Datum: tray centre line (x), back of the plastic front (y, rearward), underside (z). Sizes in mm.

- Job: carry a 0.8 kg drive, 101.6 ±0.25 wide, in a bay 108.8 wide and 28.1 high, and earth it.
- Drive: base at z = 1.1; side holes at z = 7.45, y = 33.9, 47.9, 135.5 and 149.5; no. 6 flat-head screws, 100 degrees.
- Connector face: y = 178, beside the left rail. A drive with an interposer sits 14 further forward, on the holes at y = 33.9 and 135.5; one without uses the other two.
- Plastic front, 2.2 screws: x = -40, z = 4.4 and 22.8, from behind; right side, y = 14.4, z = 7.4 and 19.8; from below, x = 33.5, y = 9.6.
- Two light pipes outside the left rail: eight 2 mm pegs at z = 7.45, y = 41, 55, 74, 82, 118, 126, 168 and 173.5. They cross the rail's line ahead of y = 22.
- Handle ears sweep x = 43 to 56, back to y = 10.2.
- A steel foil shield, 0.1 thick, lies between the plastic front and this part. It has a honeycomb at the vents, and spring fingers on the left, z = 4.8 to 22.4, that need backing at x = -52.2. An insulating film, 0.15 thick, lies on the floor.
- Cooling air must pass the front and floor.
- 300,000 a year.

One thin shell has to hold the drive, guide it in the bay and leave height for it. I fold it from 0.8 mm galvanised DX51D in a progressive die, with 0.8 mm inside bend radii and reliefs where bends end.

The rails are 102.1 apart, which clears the widest drive. Each drive hole is plunged 0.2 inward, which brings the collars to 101.7 and keeps the screws from pulling the rails in far. The widest drive springs each rail out by 0.08 there. The holes are 5.2 across, countersunk at 100 degrees.

Flanges stiffen the rails and guide them; at x = ±54.2 they leave 0.2 a side in the bay. The left rail is cut down to z = 3.9 at the front, where the light pipes cross, and runs to the connector face. Its peg holes are countersunk inside, so that the pegs can end flush. The right rail rises at the front to take the upper side screw.

Floor and roof are notched for the handle's ears. Eight windows and rows of slots open the floor to air.

CAD program (CadQuery, mm):

```python
"""Frame."""

import math

import cadquery as cq

DRIVE_W, DRIVE_PLAY, DRIVE_END, INTERPOSER, DRIVE_GAP = 101.6, 0.5, 178, 14, 0.15
DRIVE_HOLE_UP, DRIVE_HOLE_FROM_END, DRIVE_HOLE_PITCH, DRIVE_HOLE_MIDDLE = 6.35, 28.5, 101.6, 41.6
DRIVE_HOLE = 5.2
DRIVE_SINK = 6
DRIVE_CONE = 100
PLUNGE = 0.2  # each hole is plunged toward the drive and bears on it, so that the screws don't tip the rails in and bow the floor
HEIGHT = 27.2
HALF_W = 52.2
MID = HEIGHT / 2
SHEET, BEND, FILM, FOIL = 0.8, 0.8, 0.15, 0.1
TURN, RELIEF, CORNER = SHEET + BEND, 0.5, 0.5
RAIL_IN = (DRIVE_W + DRIVE_PLAY) / 2
RAIL_OUT, RAIL_H, FLANGE_START, RIGHT_START = RAIL_IN + SHEET, 15, 22.5, 11.4
FLANGE_X = 54.2  # wide enough for the die to wipe
TIP_STEPS = [(151, RAIL_H - TURN), (163, 12.4), (171, 9)]  # (y, z): the right rail's tip steps down, where a narrower flange would not bend
FLOOR_HALF, FLOOR_END, TONGUE = RAIL_IN - BEND, 162, (-43, -5.5, 166.5)
WALL_LEFT, WALL_RIGHT, ROOF_END = RELIEF - FLOOR_HALF, 27, 14.3
EAR_NOTCH = [(41, 4.5, 1), (46, 10.4, 1)]
LOW_WALL = (3, 3.9)  # start and height of the left rail where the light pipes cross it
PRONG_END, PIPE_GAP = 13.5, 4
SCREW_Z = SHEET + FILM + DRIVE_GAP + DRIVE_HOLE_UP
SCREW_YS = [DRIVE_END - back - DRIVE_HOLE_FROM_END - n * DRIVE_HOLE_PITCH for back in (INTERPOSER, 0) for n in (0, 1)]
SPARE_HOLE, SPARE_Y = 4.2, SCREW_YS[0] - DRIVE_HOLE_MIDDLE  # the drive's optional middle hole, in the right rail, for a drive set forward by the interposer
SLOT_W, SLOT_PITCH, SLOT_X, SLOT_Y, ROW, BRIDGE = 3.3, 6, -39, 75, 14.5, 2.8
THREE, EVEN, LONG, SHORT = [(0, 2), (2, 3), (5, 1)], [(0, 3), (3, 3)], [(0, 4), (4, 2)], [(0, 1), (2, 1), (5, 1)]
COLUMNS = [THREE, EVEN, LONG, EVEN, THREE, EVEN, SHORT, SHORT, THREE, EVEN, LONG, EVEN, THREE, EVEN, LONG]
EDGE_SLOT, EDGE_SLOT_AT, EDGE_SLOT_PITCH = (3.3, 25), (-45.8, 89), 42
WINDOW, WINDOW_AT, WINDOW_PITCH = (26.6, 16.6), (3.2, 65.2), (30.3, 20.2)
ROUND_HOLE, ROUND_HOLE_YS = 5.2, (93.5, 137)
CONTACT_HALF = 8.8
LEAF_CREST = (-56, 102)
LEAF_SPAN = 24
VENTS = [(-22.2, 0.6), (2.4, 26.4)]
BUTTON_X = -40
KNUCKLE_HALF = 9.2
SCREW_HOLE = 2.4
SCREW_SLOT = 2.9
BOSS_Z, FLOOR_BOSS = 9.2, (33.5, 9.6)
ANCHOR_Y = 14.4
ANCHOR_Z = 6.2
ANCHOR_END = 16.6
FLOOR_SINK = 4.2
FLOOR_CONE = 120
PIPE = 2.2
PIPE_X = -49.5
LEAF_PEG_Y = LEAF_CREST[1] + LEAF_SPAN / 2 + 4
PEG_YS = {1: (41, 74, LEAF_PEG_Y, 168), -1: (55, 82, 126, 173.5)}  # upper and lower pipe
PEG_HOLE = 2.3
PEG_SINK = 3.3


def outline(points):
    """A sketch from corners (x, y) or (x, y, radius)."""
    corners = [p[:2] for p in points]
    sketch = cq.Sketch().polygon(corners + corners[:1])
    for x, y, radius in (p for p in points if len(p) == 3):
        sketch = sketch.reset().vertices(cq.selectors.NearestToPointSelector((x, y, 0))).fillet(radius)
    return sketch.reset()


def fold(start, end, outward):
    """A square bend of the frame's sheet about the axis from start to end, beginning toward outward."""
    along = cq.Vector(*end) - cq.Vector(*start)
    diagonal = math.sqrt(0.5)
    return (
        cq.Workplane(cq.Plane(origin=start, xDir=outward, normal=along.toTuple()))
        .moveTo(BEND, 0)
        .lineTo(TURN, 0)
        .threePointArc((TURN * diagonal, TURN * diagonal), (0, TURN))
        .lineTo(0, BEND)
        .threePointArc((BEND * diagonal, BEND * diagonal), (BEND, 0))
        .close()
        .extrude(along.Length)
    )


def floor_openings():
    slots = cq.Workplane("XY")
    for column, spans in enumerate(COLUMNS):
        for first, rows in spans:
            length = rows * ROW - BRIDGE
            slots = slots.moveTo(SLOT_X + column * SLOT_PITCH, SLOT_Y + first * ROW + length / 2).slot2D(length, SLOT_W, 90)
    slots = slots.pushPoints([(0, y) for y in ROUND_HOLE_YS]).circle(ROUND_HOLE / 2).extrude(SHEET)
    edge_slots = (
        cq.Workplane("XY")
        .pushPoints([(EDGE_SLOT_AT[0], EDGE_SLOT_AT[1] + i * EDGE_SLOT_PITCH) for i in (-1, 0, 1)])
        .rect(*EDGE_SLOT)
        .extrude(SHEET)
        .edges("|Z")
        .fillet(CORNER)
    )
    windows = (
        cq.Workplane("XY")
        .pushPoints([(WINDOW_AT[0] + i * WINDOW_PITCH[0], WINDOW_AT[1] - j * WINDOW_PITCH[1]) for i in (-1, 0, 1) for j in range(3) if i or j])
        .rect(*WINDOW)
        .extrude(SHEET)
        .edges("|Z")
        .fillet(1)
    )
    return slots, edge_slots, windows


front, top, roof = FOIL + TURN, RAIL_H - TURN, HEIGHT - TURN
foot, (notch_x, notch_y), guard_y = TURN + RELIEF, (EAR_NOTCH[0][0], EAR_NOTCH[1][1]), FLOOR_END + 1
prong_x, cheek_z = TURN - HALF_W, MID + KNUCKLE_HALF
prongs = [(MID - CONTACT_HALF, MID - PIPE_GAP), (MID + PIPE_GAP, MID + CONTACT_HALF)]

# floor
tongue_left, tongue_right, tongue_end = TONGUE
frame = cq.Workplane("XY").placeSketch(outline([
    (WALL_LEFT, front), (WALL_RIGHT, front), (WALL_RIGHT, front + 1, 0.4), (notch_x, front + 1, CORNER), *EAR_NOTCH, (-WALL_LEFT, notch_y, CORNER),
    (-WALL_LEFT, RIGHT_START, 0.4), (FLOOR_HALF, RIGHT_START), (FLOOR_HALF, FLOOR_END),
    (tongue_right, FLOOR_END, 1), (tongue_right, tongue_end, 2), (tongue_left, tongue_end, 2), (tongue_left, FLOOR_END, 1),
    (-FLOOR_HALF, FLOOR_END), (-FLOOR_HALF, LOW_WALL[0]), (WALL_LEFT, LOW_WALL[0], 0.4),
])).extrude(SHEET)
for openings in floor_openings():
    frame = frame.cut(openings)

# left rail
left_rail = cq.Workplane("YZ", origin=(-RAIL_OUT, 0, 0)).placeSketch(outline([
    (LOW_WALL[0], TURN), (FLOOR_END, TURN), (FLOOR_END, foot, 0.4), (guard_y, foot, 0.4), (guard_y, TURN), (DRIVE_END, TURN), (DRIVE_END, top),
    (FLANGE_START, top), (FLANGE_START, LOW_WALL[1], 1), (*LOW_WALL, 1),
])).extrude(SHEET)
frame = frame.union(left_rail)

# right rail, which rises at the front to take the upper side screw
(y0, z0), (y1, z1), (y2, z2) = TIP_STEPS
right_rail = (
    cq.Workplane("YZ", origin=(RAIL_IN, 0, 0))
    .placeSketch(outline([
        (RIGHT_START, TURN), (FLOOR_END, TURN), (FLOOR_END, foot, 0.4), (y2, foot, 1), (y2, z2, CORNER), (y1, z2, CORNER), (y1, z1, CORNER), (y0, z1, CORNER), (y0, z0),
        (FLANGE_START, top), (FLANGE_START, top - 1.5, 0.7), (FLANGE_START - 2, top - 1.5, 0.7), (FLANGE_START - 2, MID + 5, 1),
        (ANCHOR_END + 1, cheek_z, 1), (RIGHT_START, cheek_z, 1),
    ]))
    .extrude(SHEET)
    .pushPoints([(ANCHOR_Y, MID - ANCHOR_Z), (ANCHOR_Y, MID + ANCHOR_Z)])
    .circle(SCREW_HOLE / 2 + 0.1)
    .cutBlind(SHEET)
)
frame = frame.union(right_rail)

# flanges; the short, low one guards the light pipes' ends
root = RAIL_IN + TURN
for side, z, start, end in ((1, top + BEND, FLANGE_START, y0), (-1, top + BEND, FLANGE_START, DRIVE_END), (-1, 0, guard_y, DRIVE_END)):
    flange = cq.Workplane("XY", origin=(0, 0, z)).placeSketch(outline([
        (side * root, start), (side * FLANGE_X, start, CORNER), (side * FLANGE_X, end, CORNER), (side * root, end),
    ])).extrude(SHEET)
    frame = frame.union(flange)
frame = (
    frame
    .union(fold((-FLOOR_HALF, LOW_WALL[0], TURN), (-FLOOR_HALF, FLOOR_END, TURN), (0, 0, -1)))
    .union(fold((FLOOR_HALF, FLOOR_END, TURN), (FLOOR_HALF, RIGHT_START, TURN), (0, 0, -1)))
    .union(fold((-root, FLANGE_START, top), (-root, DRIVE_END, top), (0, 0, 1)))
    .union(fold((root, y0, top), (root, FLANGE_START, top), (0, 0, 1)))
    .union(fold((-root, DRIVE_END, TURN), (-root, guard_y, TURN), (0, 0, -1)))
)

# front wall, open behind the honeycomb and for the light pipes
(z0, z1), (z2, z3), slot_x = *prongs, PIPE_X + PIPE
front_wall = (
    cq.Workplane("XZ", origin=(0, FOIL + SHEET, 0))
    .placeSketch(outline([
        (WALL_LEFT, TURN), (WALL_RIGHT, TURN), (WALL_RIGHT, roof), (WALL_LEFT, roof),
        (WALL_LEFT, z3, CORNER), (prong_x, z3), (prong_x, z2), (slot_x, z2, 1), (slot_x, z1, 1), (prong_x, z1), (prong_x, z0), (WALL_LEFT, z0, CORNER),
    ]))
    .extrude(SHEET)
    .pushPoints([(BUTTON_X, MID - BOSS_Z), (BUTTON_X, MID + BOSS_Z)])
    .slot2D(SCREW_SLOT, SCREW_HOLE)
    .cutBlind(SHEET)
)
for left, right in VENTS:
    vent = (
        cq.Workplane("XZ", origin=(left + 1, FOIL + SHEET, TURN + 2 * SHEET))
        .rect(right - left - 2.4, roof - TURN - 4 * SHEET, centered=False)
        .extrude(SHEET)
        .edges("|Y")
        .fillet(1)
    )
    front_wall = front_wall.cut(vent)
frame = frame.union(front_wall)

# roof, notched for the handle's ear
roof_sheet = cq.Workplane("XY", origin=(0, 0, HEIGHT - SHEET)).placeSketch(outline([
    (WALL_LEFT, front), (WALL_RIGHT, front), (WALL_RIGHT, front + RELIEF, 0.4), (WALL_RIGHT + 1, front + RELIEF, 0.4), (WALL_RIGHT + 1, RELIEF, CORNER),
    (notch_x, RELIEF, CORNER), *EAR_NOTCH, (RAIL_OUT, notch_y, CORNER), (RAIL_OUT, ROOF_END, CORNER), (WALL_LEFT, ROOF_END, 1),
])).extrude(SHEET)
frame = (
    frame
    .union(roof_sheet)
    .union(fold((WALL_RIGHT, front, TURN), (WALL_LEFT, front, TURN), (0, 0, -1)))
    .union(fold((WALL_LEFT, front, roof), (WALL_RIGHT, front, roof), (0, 0, 1)))
)

for low, high in prongs:  # prongs that back the left fingers
    prong = cq.Workplane("YZ", origin=(-HALF_W, 0, 0)).placeSketch(outline([
        (front, low), (PRONG_END, low, CORNER), (PRONG_END, high, CORNER), (front, high),
    ])).extrude(SHEET)
    frame = frame.union(prong).union(fold((prong_x, front, low), (prong_x, front, high), (-1, 0, 0)))

for side in (-1, 1):  # drive screws: holes plunged and countersunk from outside
    screws = [(y, 0) for y in SCREW_YS]
    plunged = (
        cq.Workplane("YZ", origin=(side * RAIL_IN, 0, SCREW_Z))
        .pushPoints(screws)
        .circle((DRIVE_HOLE + SHEET) / 2)
        .extrude(-side * PLUNGE)
    )
    outside = cq.Workplane(cq.Plane(origin=(side * RAIL_OUT, 0, SCREW_Z), xDir=(0, 1, 0), normal=(side, 0, 0)))
    frame = (
        frame.union(plunged)
        .copyWorkplane(outside)
        .pushPoints(screws)
        .cskHole(DRIVE_HOLE, DRIVE_SINK, DRIVE_CONE, depth=SHEET + 1)
    )

frame = (
    frame.copyWorkplane(cq.Workplane("YZ", origin=(RAIL_OUT, 0, SCREW_Z)))
    .pushPoints([(SPARE_Y, 0)])
    .hole(SPARE_HOLE, SHEET + 1)
    .copyWorkplane(cq.Workplane("YZ", origin=(-RAIL_IN, 0, SCREW_Z)))
    .pushPoints([(y, 0) for y in PEG_YS[1] + PEG_YS[-1]])
    .cskHole(PEG_HOLE, PEG_SINK, 90, depth=SHEET + 1)
    .copyWorkplane(cq.Workplane("YX"))
    .pushPoints([FLOOR_BOSS[::-1]])
    .cskHole(SCREW_HOLE, FLOOR_SINK, FLOOR_CONE, depth=SHEET + 1)
)

result = frame
```
